This is the workpiece carrier of a turning exchange table; two sit opposite each other, 80 a year. Datum: the table axis and the carrier plate's top, x outward.

It holds 24 workpieces, 10 kg in all, each up to 55 mm across on a spigot 13.8 mm in diameter and 9 mm long. A robot inserts them and may be 0.2 mm off.

The carrier plate ends at x = 288 and y = ±204. It has M6 threads at x = 111, 188 and 265, y = ±186, and two 6 mm dowels, 6 mm proud, at (150, ±186), whose spacing may vary a little. Screws within 28 mm of the axis must stay reachable.

A column stands 426 mm from the axis. In the working position the robot's shoulder is at (348, −376), and it reaches from 163 to 600 mm. Students handle the pallet by hand.

Four rows of six nests at 62 mm pitch leave 7 mm between the largest workpieces. The nests run from x = 111 to 297, which puts them 227 to 581 mm from the shoulder, within reach.

Each nest is 14 mm across and 10 mm deep, so a workpiece rests on its shoulder and not on its spigot. A 1 mm chamfer catches the robot's error. The nests are blind.

The plate is 12 mm thick. Screw heads are sunk 1 mm below the face, since workpieces reach over the two at x = 111. One dowel has a round hole and the other a slot along the line between them, so their spacing may stray by a millimetre.

The outer edge bows out to 372 mm, and the corners sweep at 394 mm, clear of the column. The inner edge at 59 mm leaves the central screws open. Milling from flat tooling plate keeps the face true, and anodising resists handling. Left square from the mill, the edges of the outline and of the screws' counterbores could cut a student's hand. The outline is therefore broken by 0.3 mm above and below, and the counterbores at their mouths, before the pallet is anodised. The program draws these edges square and gives the break as a note to the shop.

The part in CadQuery (millimetres):

```python
"""Pallet."""

import cadquery as cq

CLEARANCE = {3: 3.4, 4: 4.5, 5: 5.5, 6: 6.6, 8: 9}
COUNTERBORE = {3: 6, 4: 8, 5: 10, 6: 11, 8: 15}
DOWEL_FREE = 6.03
# Edge break 0.3 for the shop, before anodising: outline above and below, mouths of the counterbores; they are drawn square

TABLE_W = 408
TABLE_CORNER = 22
PALLET_X, PALLET_CROWN, PALLET_T, NEST_D, NEST_PITCH = (59, 350), 372, 12, 14, 62
NEST_DEPTH, NEST_LEAD_IN = 10, 1
NESTS = [(111 + NEST_PITCH * i, NEST_PITCH * (j - 2.5)) for i in range(4) for j in range(6)]
PALLET_SCREWS = [(111 + 77 * i, y) for i in range(3) for y in (-186, 186)]
PALLET_DOWELS = [(150, -186), (150, 186)]
DOWEL_DEPTH = 7

(near, far), half, cut = PALLET_X, TABLE_W / 2, TABLE_CORNER
side = [(far, half - cut), (far - cut, half), (near + cut, half), (near, half - cut)]

pallet = (
    cq.Workplane("XY")
    .polyline(side + [(x, -y) for x, y in side[::-1]])
    .threePointArc((PALLET_CROWN, 0), (far, half - cut))
    .close()
    .extrude(PALLET_T)
)

# Nests and screws, from above
pallet = (
    pallet.copyWorkplane(cq.Workplane("XY", origin=(0, 0, PALLET_T)))
    .pushPoints(NESTS)
    .cskHole(NEST_D, NEST_D + 2 * NEST_LEAD_IN, 90, depth=NEST_DEPTH)
    .pushPoints(PALLET_SCREWS)
    .cboreHole(CLEARANCE[6], COUNTERBORE[6], 7)
)

# Dowels, from below: the reamed hole stands on its drilled one.
# The second dowel only clocks the pallet, so the pitch of the two may stray by a millimetre
pallet = (
    pallet.copyWorkplane(cq.Workplane("XY"))
    .pushPoints(PALLET_DOWELS[:1])
    .circle(DOWEL_FREE / 2)
    .cutBlind(DOWEL_DEPTH)
    .pushPoints(PALLET_DOWELS[:1])
    .circle(round(DOWEL_FREE - 0.2, 1) / 2)
    .cutBlind(DOWEL_DEPTH + 1)
    .pushPoints(PALLET_DOWELS[1:])
    .slot2D(DOWEL_FREE + 2, DOWEL_FREE, 90)
    .cutBlind(DOWEL_DEPTH)
)

result = pallet
```
